A limit switch tells a production line when an indexer is at rest. This part holds the switch, its terminal box and its leads beside the camshaft. Zero is the shaft's axis; x is horizontal, z up, in mm.

- Mount: a flat gearbox cover with M6 threads at x, z -43, -19 and -30, 36.
- Switch: on the outer side, x -100 to -55, z -35 to 20; M4 screws at -82, 6 and -82, -19.4. Its plunger pushes back with 4 N.
- Terminal box: on the outer side, 76 x 36, centred at -8, -50, open toward this part, which must close it against a gasket. M4 screws at ±33.5, ±13.5 from its centre.
- Lead clip: inner side, M5 screw at -72, -30.
- A trip cam of 26 radius is already on the shaft when this part is fitted.
- Machine base at z -70.
- 300 a year, indoors.

One flat plate can do all of this, since switch and box stand on the same side. It is an L: an upright panel for the switch and a foot that reaches under the shaft for the terminal box.

The foot has no hole inside the box's walls, so the plate itself serves as the box's lid. Its lower edge is at z -68, 2 mm above the base.

Switch, box and clip screw straight into the plate, which saves nuts that would be hard to reach against the gearbox. That sets the thickness: 6 mm of S235 offers an M4 screw 1.5 diameters of thread. The switch's 4 N is nothing to such a plate.

A round bite of 29 mm radius clears the trip cam by 3 mm, so the plate goes on and off with the cam in place.

The outline is laser cut. The M4 and M5 holes are drilled and tapped in a jig, which keeps the switch in its place to the cam, and the plate is painted against rust.

The model, in build123d:

```python
"""Switch plate, drawn flat: y is the height above the shaft's axis, and z runs from the outer face, at 0, toward the gearbox."""

from build123d import *

CAST_EDGE = 2
CLEAR = {4: 4.5, 6: 6.6, 8: 9, 12: 13.5}
PLATE_X, PLATE_Z, PLATE_T = (-90, -22), (-38, 45), 6
PLATE_ARM = (-52, 30, -68, -32)  # the foot, which carries the terminal box under the shaft
PLATE_SCREWS = [(-43, -19), (-30, 36)]
SWITCH_SCREWS = [(-82, 6), (-82, -19.4)]
SIGNAL_BOX_AT = (-8, -50)
SIGNAL_BOX_SCREWS = [(sx * 33.5, sy * 13.5) for sx in (-1, 1) for sy in (-1, 1)]
TRIP_LOBE_R = 26
LEAD_CLIP_AT = (-72, -30)  # its screw
PLATE_THREADS = ((SWITCH_SCREWS + [(SIGNAL_BOX_AT[0] + x, SIGNAL_BOX_AT[1] + z) for x, z in SIGNAL_BOX_SCREWS], 4), ([LEAD_CLIP_AT], 5))


def span(x0, x1, y0, y1, corner=0, mode=Mode.ADD):
    """A rectangle between its sides."""
    with Locations(((x0 + x1) / 2, (y0 + y1) / 2)):
        if corner:
            RectangleRounded(abs(x1 - x0), abs(y1 - y0), corner, mode=mode)
        else:
            Rectangle(abs(x1 - x0), abs(y1 - y0), mode=mode)


with BuildPart() as plate:
    with BuildSketch() as outline:
        span(*PLATE_X, *PLATE_Z)
        span(*PLATE_ARM)
        fillet(outline.vertices(), CAST_EDGE)
        Circle(TRIP_LOBE_R + 3, mode=Mode.SUBTRACT)
        for places, d in ((PLATE_SCREWS, CLEAR[6]), *PLATE_THREADS):
            with Locations(*places):
                Circle(d / 2, mode=Mode.SUBTRACT)
    extrude(amount=PLATE_T)

result = plate.part
```
